A tubular shaft that rolls a robot's wrist is driven at up to 1,850 rpm and 6 N m by a pinion of 44 teeth, module 1.5, at 85.5 mm centres, and the wheel on that shaft is wanted, 60 a year, running in grease. Distances run rearward from the shaft bearing's inner ring, 30 mm bore and 38 mm across, against which the wheel is set: the 30 mm shaft ends at 15 mm, its 3 mm key is centred at 7 mm, and the pinion's teeth lie from 31 to 43 mm. The wheel must also carry the rear bearing of a second shaft inside the first, 20 x 42 x 12 mm at 30 to 42 mm and free to slide as the arm warms, and a 26 x 37 x 7 mm lip seal at 22 to 29 mm.

Centres of 85.5 mm with 44 teeth leave 70 for this wheel. At 6 N m the teeth carry 6 / 0.0525 = 114 N, so a face of 10 mm is ample; it lies within the pinion's 12 mm. Wear and true running matter more, so the wheel is 16MnCr5, turned, hobbed and case-hardened, with its bore ground.

The hub does three jobs in one line. From the toothed end come a 42 mm seat, 13 mm deep, in which the second shaft's bearing can slide; a 37 mm seat for the seal; and the 30 mm bore for the shaft.

The hub is 50 mm across, which leaves 4 mm round the bearing. Its last 2 mm narrow to 37 mm, so that it touches only the inner ring of the shaft's bearing. A 3 mm keyway carries the torque, and an M4 set screw a quarter turn away holds the wheel endways.

The model, in CadQuery:

```python
"""J4 gear. z = 0 is its toothed end, 42 mm rearward of the shaft bearing's inner ring, and +z points to that bearing."""

import math
import cadquery as cq


def polar(radius, angle):
    return radius * math.cos(math.radians(angle)), radius * math.sin(math.radians(angle))


EDGE = 0.3
module, teeth, backlash = 1.5, 70, 0.06
z0, z1 = 0, 10
outside = ((module * (teeth + 2), z1), (50, 40), (37, 42))
inside = ((42, 13), (37, 20), (30, 42))  # the second shaft's rear bearing floats in it, as the arm grows with heat
key_width, key_in_hub = 3, 1.4
set_screw = 34


def steps_profile(steps, sign):
    """Points (radius, z) along the steps of a turned outside (sign 1) or bore (-1), with every proud edge chamfered."""
    points, z0 = [], 0
    for k, (d, z1) in enumerate(steps):
        before, after = (sign * (d - steps[n][0]) / 2 if 0 <= n < len(steps) else d for n in (k - 1, k + 1))  # a step lower than the chamfer is only a ramp
        points += [(d / 2 - sign * EDGE, z0)] * (before > EDGE) + [(d / 2, z0 + EDGE * (before > 0))]
        points += [(d / 2, z1 - EDGE * (after > 0))] + [(d / 2 - sign * EDGE, z1)] * (after > EDGE)
        z0 = z1
    return points


def flank(module, teeth, backlash, tip=1):
    """Points (radius, half the tooth's angle) up an involute flank of 20 degrees, from the root."""
    pitch_r = module * teeth / 2
    base_r, root_r = pitch_r * math.cos(math.radians(20)), pitch_r - 1.25 * module
    involute = lambda r: math.tan(a := math.acos(min(1, base_r / r))) - a
    half = (math.pi / 2 - backlash) / teeth + involute(pitch_r)
    return [(r, math.degrees(half - involute(r))) for r in (root_r + (1.25 + tip) * module * k / 5 for k in range(6))]


def toothed(sketch):
    """The outline of a spur gear, with a tooth on +x."""
    points = flank(module, teeth, backlash)
    root_r, root_angle = points[0]
    sketch = sketch.moveTo(*polar(root_r, -root_angle))
    for k in range(teeth):
        at, following = 360 * k / teeth, 360 * (k + 1) / teeth
        rising, falling = [polar(r, at - a) for r, a in points], [polar(r, at + a) for r, a in points[::-1]]
        sketch = (
            sketch.spline(rising[1:], includeCurrent=True)
            .lineTo(*falling[0])
            .spline(falling[1:], includeCurrent=True)
            .lineTo(*polar(root_r, following - root_angle))
        )
    return sketch.close()


length = outside[-1][1]
bore = min(d for d, _ in inside)
hub = next(d for d, z in outside if z > set_screw)

wheel = (
    cq.Workplane("XZ")
    .polyline(steps_profile(outside, 1) + steps_profile(inside, -1)[::-1])
    .close()
    .revolve(360, (0, 0, 0), (0, 1, 0))
)

rim = cq.Workplane("XY", origin=(0, 0, z0)).circle(module * (teeth / 2 + 2))
gaps = toothed(rim).extrude(z1 - z0)

keyway = cq.Workplane("XY").box(bore / 2 + key_in_hub, key_width, length, centered=(False, True, False))

set_screw_thread = (
    cq.Workplane("XZ", origin=(0, hub / 2 + 0.5, set_screw))
    .circle(4 / 2)
    .extrude((hub - bore) / 2 + 1)
)

result = wheel.cut(gaps).cut(keyway).cut(set_screw_thread)
```
